The body of a servo motor holds and cools a steel stator stack 130.09 mm across, which lies 10 to 190 mm from its front face and reacts 62 Nm both ways, with windings well above 100 °C. End shields close it at 0 and 263 mm with 129.94 mm spigots, 9.5 and 8 long, sealed by O-rings and drawn together by four M6 bolts on a 152 mm circle at 45 degrees; an 8 mm key on top, 22 long and centred at 21.5 mm, enters the stack. Also on top, 74.5 mm above the axis, sit a connector elbow with four M4 screws on a 47 mm square about 230.5 mm, a 32 by 21 mm lead grommet at 237.5 and an M4 earth screw at 219; all else stays within 90 mm of the axis, for 2,500 motors a year.

One section runs the whole length, so I extrude it in 6063-T6, which conducts heat well, with the four bolt holes of 9 mm in the die. Flutes on both sides and underneath add skin for cooling, and the top stays flat for the elbow.

The bore comes out at 128.6 and is cut to 130 from both ends. This leaves a 0.7 mm shoulder at 190 mm, against which the stack stops.

Heated to 150 °C, the housing grows 0.4 mm and drops over the stack. The 0.09 mm of grip is lost again near 80 °C, as aluminium outgrows steel by 0.0015 mm per kelvin. So only 15 mm at each end of the stack grips and centres. Between these lands the bore is 0.15 deeper for heat-conducting epoxy, cured hot and squeezed as the housing cools. The key slot is milled through the top. The earth screw gets a 10 mm spot face, kept free of paint.

The part in CadQuery (millimetres):

```python
"""Stator housing."""

import math
import cadquery as cq

TAP_DRILL = {3: 2.5, 4: 3.3, 5: 4.2, 6: 5, 8: 6.8, 10: 9, 12: 10.2}
POINT = 140  # angle of a carbide drill


def polar(r, angle):
    return r * math.cos(math.radians(angle)), r * math.sin(math.radians(angle))


def circle_of(r, count, start=0):
    return [polar(r, start + 360 * k / count) for k in range(count)]


def corners(x, y):
    return [(x, y), (-x, y), (-x, -y), (x, -y)]


def top_face(y, z):
    return cq.Plane((0, y, z), (1, 0, 0), (0, 1, 0))


STATOR_AT = 158
REAR_AT = 421
EDGE_BREAK = 0.3
TIP_R = 0.4
MOTOR_FLAT, MOTOR_CORNER_R, RIB_R, TOP_Y, TOP_HALF = 67, 86.5, 75, 74.5, 47
STACK_AT = 168
STACK_L = 180
STACK_END = STACK_AT + STACK_L
STATOR_D = 130
TIES = circle_of(76, 4, 45)
HOUSING_L, EXTRUDED_BORE, TIE_HOLE_D = REAR_AT - STATOR_AT, 128.6, 9
FLUTE_STEP, FLUTES, FLUTE_R, FLUTE_DEPTH = 7, 8, 4.9, 2.3  # on both sides; underneath too
GROOVE_FIRST, GROOVE_STEP, GROOVES, GROOVE_R = 36, 4.15, 5, 1.5
FLUTE_PLACES = [polar(RIB_R + FLUTE_R - FLUTE_DEPTH, side + FLUTE_STEP * (k - (FLUTES - 1) / 2)) for side in (0, 180, 270) for k in range(FLUTES)]
GROOVE_ROW = [way * (GROOVE_FIRST + 1 + k * GROOVE_STEP) for way in (-1, 1) for k in range(GROOVES)]
GROOVE_PLACES = [(way * (MOTOR_FLAT + 0.2), y) for way in (-1, 1) for y in GROOVE_ROW] + [(x, 0.8 - MOTOR_FLAT) for x in GROOVE_ROW]
FLUTING = [(FLUTE_R, FLUTE_PLACES), (GROOVE_R, GROOVE_PLACES)]
TIPS = corners(MOTOR_FLAT, GROOVE_ROW[-1] + GROOVE_R)  # where the sides' last grooves run out into the round corners
STATOR_SEAT = [(STATOR_D / 2 + 0.6, 0), (STATOR_D / 2, 1.6), (STATOR_D / 2, STACK_END - STATOR_AT), (EXTRUDED_BORE / 2 - 0.5, STACK_END - STATOR_AT)]
REAR_SEAT = [(STATOR_D / 2 + 0.6, HOUSING_L), (STATOR_D / 2, HOUSING_L - 1.6), (STATOR_D / 2, HOUSING_L - 9), (EXTRUDED_BORE / 2 - 0.5, HOUSING_L - 9)]
ELBOW_AT, ELBOW_SCREW = 388.5, 23.5
LEAD_SLOT_AT, LEAD_SLOT = 395.5, (32, 21, 6)  # across, along, corner radius
EARTH_AT = 377
# threaded holes: plane, places, diameter, depth, length of thread
ELBOW_THREADS = (top_face(TOP_Y, ELBOW_AT - STATOR_AT), corners(ELBOW_SCREW, ELBOW_SCREW), 4, 11, 9.5)
EARTH_SEAT_D, EARTH_SEAT_DEPTH = 10, 0.3  # kept free of paint
EARTH_Y = TOP_Y - EARTH_SEAT_DEPTH
EARTH_THREAD = (top_face(EARTH_Y, EARTH_AT - STATOR_AT), [(0, 0)], 4, 13, 11.5)
LAND_L = 15
BOND_DEPTH = 0.15
BOND_SEAT = [(STATOR_D / 2 + more, s - STATOR_AT) for more, s in (
    (0, STACK_AT + LAND_L), (BOND_DEPTH, STACK_AT + LAND_L + 1), (BOND_DEPTH, STACK_END - LAND_L - 1), (0, STACK_END - LAND_L))]
STATOR_KEY_W = 8
STATOR_KEY_L = 22
STATOR_KEY_AT = 179.5
KEY_PRESS = 0.02


def turn(points):
    """A solid turned about the z axis from its outline of (radius, z)."""
    profile = [(0, points[0][1]), *points, (0, points[-1][1])]
    return cq.Workplane("XZ").polyline(profile).close().revolve(360, (0, 0, 0), (0, 1, 0))


def break_rims(bar):
    return bar.faces("<Z or >Z").edges().chamfer(EDGE_BREAK)


def drill(body, plane, at, d, depth, thread):
    """Tapped holes; a thread stands at its major diameter."""
    r = TAP_DRILL[d] / 2
    shape = [(0, 1), (d / 2, 1), (d / 2, -thread), (r, -thread), (r, -depth), (0, -depth - r / math.tan(math.radians(POINT / 2)))]
    tool = cq.Workplane("XZ").polyline(shape).close().revolve(360, (0, 0, 0), (0, 1, 0)).val()
    for x, y in at:
        body = body.cut(cq.Workplane(obj=tool.moved(cq.Location(plane) * cq.Location((x, y, 0)))))
    return body


def motor_square():
    """The motor's square with round corners."""
    square = break_rims(cq.Workplane("XY").rect(2 * MOTOR_FLAT, 2 * (MOTOR_FLAT - 1)).extrude(HOUSING_L))
    return square.intersect(break_rims(cq.Workplane("XY").circle(MOTOR_CORNER_R).extrude(HOUSING_L)))


def housing_wall():
    """The extrusion without its flutes, its outer rims broken."""
    # the bulging sides, open at the top where the flat block stands
    ribs = break_rims(cq.Workplane("XY").circle(RIB_R).extrude(HOUSING_L)).cut(
        cq.Workplane("XY").center(0, 70).rect(2 * RIB_R, 20).extrude(HOUSING_L)
    )
    top = break_rims(
        cq.Workplane("XY")
        .center(0, (50 + TOP_Y) / 2)
        .rect(2 * TOP_HALF, TOP_Y - 50)
        .extrude(HOUSING_L)
        .edges("|Z and >Y")
        .fillet(1)
    )
    return (
        motor_square()
        .union(ribs)
        .union(top)
        .cut(cq.Workplane("XY").circle(EXTRUDED_BORE / 2).extrude(HOUSING_L))
        .cut(cq.Workplane("XY").pushPoints(TIES).circle(TIE_HOLE_D / 2).extrude(HOUSING_L))
    )


body = housing_wall()

for r, places in FLUTING:
    flute = turn([(r + EDGE_BREAK, 0), (r, EDGE_BREAK), (r, HOUSING_L - EDGE_BREAK), (r + EDGE_BREAK, HOUSING_L)])
    for x, y in places:
        body = body.cut(flute.translate((x, y, 0)))

tips = [
    body.edges("|Z").edges(cq.selectors.NearestToPointSelector((x, y, HOUSING_L / 2))).val()
    for x, y in TIPS
]
body = body.newObject(tips).fillet(TIP_R)

for seat in (STATOR_SEAT, BOND_SEAT, REAR_SEAT):
    body = body.cut(turn(seat))

across, along, corner_r = LEAD_SLOT
body = body.cut(
    cq.Workplane(top_face(TOP_Y, LEAD_SLOT_AT - STATOR_AT))
    .rect(across, along)
    .extrude(-20)
    .edges("|Y")
    .fillet(corner_r)
)
body = body.cut(
    cq.Workplane(top_face(TOP_Y, STATOR_KEY_AT - STATOR_AT))
    .slot2D(STATOR_KEY_L, STATOR_KEY_W - KEY_PRESS, 90)
    .extrude(-20)
)
body = body.cut(
    cq.Workplane(top_face(TOP_Y, EARTH_AT - STATOR_AT))
    .circle(EARTH_SEAT_D / 2)
    .extrude(-EARTH_SEAT_DEPTH)
)
for holes in (ELBOW_THREADS, EARTH_THREAD):
    body = drill(body, *holes)

result = body
```
